Design the end bracket that holds the free-end bearing and both brush holders of a 25,000 rpm motor. The datum is the shaft axis at the stator's end face; heights rise away from the stator.

- Stator: 73 mm across flats, with 4 mm holes at (31.5, -27.5) and (-31.5, 27.5). The rotor's air gap is 0.5 mm.
- Two 4.2 mm bolts at (±31, 0), 8 mm heads seated at height 9.
- Bearing: 22 mm outside, height 37 to 44, free to slide, with a 1.2 mm spring above it pushing 30 N.
- Turning inside: a winding 43 mm across up to height 12.5, then a commutator 31.2 mm across up to 32.
- Field coils, live: one on each side along y, between 26 and 36 mm from the axis, with x within ±28.3 and y beyond ±13.5, up to height 15.
- Supply leads: they come out over the stator's edge near (37, -21) and (-37, 21), below height 12.
- Above: the 8 mm shaft runs on through the bearing to a cooling fan 57 mm across, whose blades come down to height 47.4.
- Cooling cap: 69.6 mm inside and 73.8 mm outside, down to height 32.5, with a skirt 55 mm wide and 80.4 mm across over the field coils, down to height 1.5.
- Brush holders: along x on both sides, 13.4 mm wide, undersides at height 15.3. Each has a key 4 x 7 x 1.8 mm below it at x = 39.5.
- Holder straps: M3 screws at (±38, ±12.5), height 20.5.
- Brush heat must escape, and the motor is earthed here by an M4 screw.
- Yearly need: 200,000.

Earthing and brush heat call for metal, and the shape has many bosses, so I die-cast it in A380 with about 1° of draft. One spot needs a draft of its own: under the M3 bosses, which start at height 5, the lower die half forms the leg's outer face. Leaning 1° inward like the rest of the leg, the face would leave that half an undercut of 0.09 mm. Below the bosses it therefore leans 1° outward, from a foot that stands 0.1 mm proud of the leg.

The 0.5 mm air gap depends on the bearing being true to the stator. Two 3.94 mm pegs enter the stator's 4 mm holes, and they are milled along with the bearing seat. The seat is 22.02 mm, so the outer ring can slide under its spring, and its floor at height 45.2 leaves the spring its 1.2 mm.

On each side a leg rises from the stator, and two arms carry the bearing housing with the brush holder between them. A domed hollow clears winding and commutator. The holder rests on a raised seat 13 mm long, reaching past the leg on both sides and carried on a corbel, with a pocket 0.2 mm larger than the key. The M3 holes are tapped 9 mm deep. The earth bosses are cored for thread-forming screws, so they need no tapping.

CAD program (CadQuery, mm):

```python
"""Commutator bracket. With stock: as cast, before the bearing seat and the pegs are machined and the holes are drilled.

The solid stands on the stator at z = 0 and rises with z, but BOLT_SEAT, TOP_SHOULDER, BRUSH_Z, CASE_SEAT and STRAP_Z hold their heights with a minus sign.
"""

import math

import cadquery as cq

DRAFT = 1
STATOR_FLAT = 36.5
STATOR_R = 45.3
BOLT_X = 31
BOLT_HOLE = 4.5
BOLT_SEAT = -9
BOLT_HEAD = 8
PEG_X, PEG_Y, PEG_HOLE, PEG_PLAY, PEG_LONG = 31.5, 27.5, 4, 0.06, 3  # two pegs centre the commutator bracket on the stack
BEARING_D = 22
BEARING_W = 7
TOP_SHOULDER = -37
CHAMFER = 0.5
TOP_BORE = BEARING_D + 0.02
WAVE_HIGH = 1.2
BRUSH_Z = -23
CASE_HIGH = 15.4
KEY_X, KEY, KEY_PLAY = 39.5, (4, 7, 1.8), 0.2  # the case's key, which sits in a pocket of its seat
CASE_SEAT = BRUSH_Z + CASE_HIGH / 2
STRAP_X = 38
STRAP_Y = 12.5
STRAP_Z = -20.5
LEG_X, LEG_SIDE, FOOT_HIGH, BOSS_FROM, BOSS_R = 34, 23, 6, 5, 3.8
POST_AT, POST_TOP, POST_R = (34.3, 21.8), 44, 4.1
EARTH_AT, EARTH_FROM, EARTH_TOP = (39.5, -21.3), 15, 24
EARTH_ARM = [(37.5, -13), (41.2, -13), (42.8, -21), (38, -21)]
LUG_W, LUG_LONG, CORED, PANEL_X, PANEL_W = 6, 2.5, 3.6, 38, 12
SEAT_FROM, SEAT_END, CORBEL = BOLT_X, 44.5, (8, 12.8)  # the brush case's seat reaches past both edges of its strap
CORED_DEEP, TAPPED_DEEP = 10, 9
HOUSING_TOP, HOUSING_R = 47.5, 14.5
ARM = [(0, 0), (0, 44), (32.2, 44, 14), (32.7, 20), (40, 20), (40, 0)]
DOME = [(0, 0), (25.3, 0), (23.5, 29, 3), (17, 35.5, 3), (0, 35.5)]  # room for the winding and the commutator
TOP_SEAT = BEARING_W + WAVE_HIGH - TOP_SHOULDER


def outline(corners):
    """A sketch through corners (x, y) or (x, y, radius)."""
    points = [c[:2] for c in corners]
    sketch = cq.Sketch().polygon(points + points[:1])
    for x, y, radius in (c for c in corners if len(c) == 3):
        sketch = sketch.reset().vertices(cq.selectors.NearestToPointSelector((x, y, 0))).fillet(radius)
    return sketch.reset()


def turned(corners):
    """An outline (r, z) revolved about Z."""
    return cq.Workplane("XZ").placeSketch(outline(corners)).revolve(360, (0, 0, 0), (0, 1, 0))


stock = 0

seat, peg = TOP_BORE / 2, (PEG_HOLE - PEG_PLAY) / 2

# a raised panel on the leg, corbelled out under the brush case
panel_side, seat_side = PANEL_W / 2, STRAP_Y - BOSS_R / 2
brush_seat = (
    cq.Workplane("XY")
    .placeSketch(outline([
        (SEAT_FROM, -seat_side), (STATOR_FLAT, -seat_side), (STATOR_FLAT, -panel_side), (SEAT_END, -panel_side),
        (SEAT_END, panel_side), (STATOR_FLAT, panel_side), (STATOR_FLAT, seat_side), (SEAT_FROM, seat_side),
    ]))
    .extrude(-CASE_SEAT, taper=DRAFT)
    .cut(
        cq.Workplane("XZ")
        .placeSketch(outline([(PANEL_X, 0), (PANEL_X + 0.3, CORBEL[0], 2), (SEAT_END, CORBEL[1]), (SEAT_END, 0)]))
        .extrude(PANEL_W, both=True)
    )
)

# the arm that carries the earth boss; a supply lead passes under it
earth_arm = (
    cq.Workplane("XY", origin=(0, 0, BOSS_FROM))
    .placeSketch(outline(EARTH_ARM))
    .extrude(EARTH_FROM + 4 - BOSS_FROM, taper=1.5 * DRAFT)
    .cut(
        cq.Workplane("YZ")
        .placeSketch(outline([(-16.3, 0), (-17, EARTH_FROM), (-30, EARTH_FROM), (-30, 0)]))
        .extrude(STATOR_R)
    )
)

# two arms, with the brush between them
side = (
    cq.Workplane("XY")
    .pushPoints([(19, 8.9), (19, -8.9)])
    .rect(33, 4.4)
    .extrude(HOUSING_TOP, taper=DRAFT)
    .intersect(cq.Workplane("XZ").placeSketch(outline(ARM)).extrude(STRAP_Y, both=True))
)
# the leg
side = side.union(
    cq.Workplane("XY")
    .placeSketch(outline([(LEG_X, -STRAP_Y - 4), (LEG_X, LEG_SIDE), (STATOR_FLAT, LEG_SIDE), (STATOR_FLAT, -STRAP_Y - 4)]))
    .extrude(-CASE_SEAT, taper=DRAFT)
)
# feet: one out to the stator's corner, one under the post
side = side.union(
    cq.Workplane("XY")
    .placeSketch(outline([(31, -10), (35.6, -10), (35.6, -27.9), (27, -STATOR_FLAT), (22.5, -STATOR_FLAT), (22.5, -34.3), (31, -27, 3)]))
    .extrude(FOOT_HIGH, taper=DRAFT)
).union(
    cq.Workplane("XY", origin=(POST_AT[0], POST_AT[1] - 0.6, 0))
    .rect(8.6, 9.8)
    .extrude(FOOT_HIGH, taper=DRAFT)
)
side = side.union(
    cq.Workplane(obj=cq.Solid.makeCone(peg + 1, peg + 0.8, FOOT_HIGH, cq.Vector(PEG_X, -PEG_Y, 0)))
).union(
    turned([(0, 0), (peg + 1.5 * stock, 0), (peg + stock, CHAMFER + stock - PEG_LONG), (peg - CHAMFER, -PEG_LONG), (0, -PEG_LONG)])
    .translate((PEG_X, -PEG_Y, 0))
)
# the bolt's pad
side = side.union(
    cq.Workplane("XY", origin=(BOLT_X, 0, 0)).rect(10, 16).extrude(-BOLT_SEAT, taper=2 * DRAFT)
)
side = side.union(
    cq.Workplane("XY", origin=(*POST_AT, 0)).circle(POST_R).extrude(POST_TOP, taper=DRAFT)
)
side = side.union(
    cq.Workplane("XY", origin=(0, 0, BOSS_FROM))
    .pushPoints([(STRAP_X, STRAP_Y), (STRAP_X, -STRAP_Y)])
    .circle(BOSS_R)
    .extrude(-STRAP_Z - BOSS_FROM, taper=1.5 * DRAFT)
)
# under the M3 bosses the lower die half forms the leg's outer face, so there it leans outward
lean = BOSS_FROM * math.tan(math.radians(DRAFT))
leg_face = (
    cq.Workplane("XZ")
    .placeSketch(outline([(LEG_X, 0), (STATOR_FLAT + 0.1, 0), (STATOR_FLAT + 0.1 + lean, BOSS_FROM), (LEG_X, BOSS_FROM)]))
    .extrude(2 * STRAP_Y, both=True)
)
for y in (STRAP_Y, -STRAP_Y):
    side = side.union(
        cq.Workplane(obj=cq.Solid.makeCone(BOSS_R + lean, BOSS_R, BOSS_FROM, cq.Vector(STRAP_X, y, 0)))
        .intersect(leg_face)
    )
side = side.union(earth_arm).union(brush_seat)
side = side.union(
    cq.Workplane("XY", origin=(*EARTH_AT, EARTH_FROM))
    .circle(BOSS_R)
    .extrude(EARTH_TOP - EARTH_FROM, taper=1.5 * DRAFT)
)
# the lug that leads it on over the stator's side
side = side.union(
    cq.Workplane("XY", origin=((PANEL_X + STATOR_FLAT + 0.2) / 2, 0, 0))
    .rect(PANEL_X - STATOR_FLAT - 0.2, LUG_W)
    .extrude(-LUG_LONG, taper=3)
    .faces("<Z")
    .edges("|X")
    .fillet(2)
)
# the key's pocket
key_deep = KEY[2] + 0.3
key_room = KEY_PLAY + 2 * key_deep * math.tan(math.radians(2 * DRAFT))
side = side.cut(
    cq.Workplane("XY", origin=(KEY_X, 0, -CASE_SEAT))
    .rect(KEY[0] + key_room, KEY[1] + key_room)
    .extrude(-key_deep, taper=2 * DRAFT)
)
# room for the bolt's head
side = side.cut(
    cq.Workplane(obj=cq.Solid.makeCone(
        BOLT_HEAD / 2 + 0.3, BOLT_HEAD / 2 + 0.6, BOLT_SEAT - CASE_SEAT, cq.Vector(BOLT_X, 0, -BOLT_SEAT)
    ))
)
# cored for M4 thread-forming screws
for (x, y), top in ((POST_AT, POST_TOP), (EARTH_AT, EARTH_TOP)):
    side = side.cut(
        cq.Workplane(obj=cq.Solid.makeCone(
            CORED / 2 - 0.15, CORED / 2 + 0.15, CORED_DEEP, cq.Vector(x, y, top - CORED_DEEP)
        ))
    )
if not stock:
    side = side.cut(cq.Workplane("XY", origin=(BOLT_X, 0, 0)).circle(BOLT_HOLE / 2).extrude(HOUSING_TOP, both=True))
    # M3
    straps = cq.Workplane("XY", origin=(0, 0, -STRAP_Z)).pushPoints([(STRAP_X, STRAP_Y), (STRAP_X, -STRAP_Y)])
    side = side.cut(straps.circle(1.5).extrude(-TAPPED_DEEP))
    straps = cq.Workplane("XY", origin=(0, 0, -STRAP_Z)).pushPoints([(STRAP_X, STRAP_Y), (STRAP_X, -STRAP_Y)])
    side = side.cut(straps.circle(1.25).extrude(-TAPPED_DEEP - 2))

bracket = (
    side.union(side.rotate((0, 0, 0), (0, 0, 1), 180))
    .union(turned([(0, HOUSING_TOP), (HOUSING_R - 0.4, HOUSING_TOP, 1.5), (HOUSING_R, 35), (0, 35)]))
    .cut(turned(DOME))
    .cut(turned([(0, HOUSING_TOP), (7.8, HOUSING_TOP), (8, TOP_SEAT), (seat - 2 * stock, TOP_SEAT), (seat - stock, 35), (0, 35)]))
)

result = bracket
```
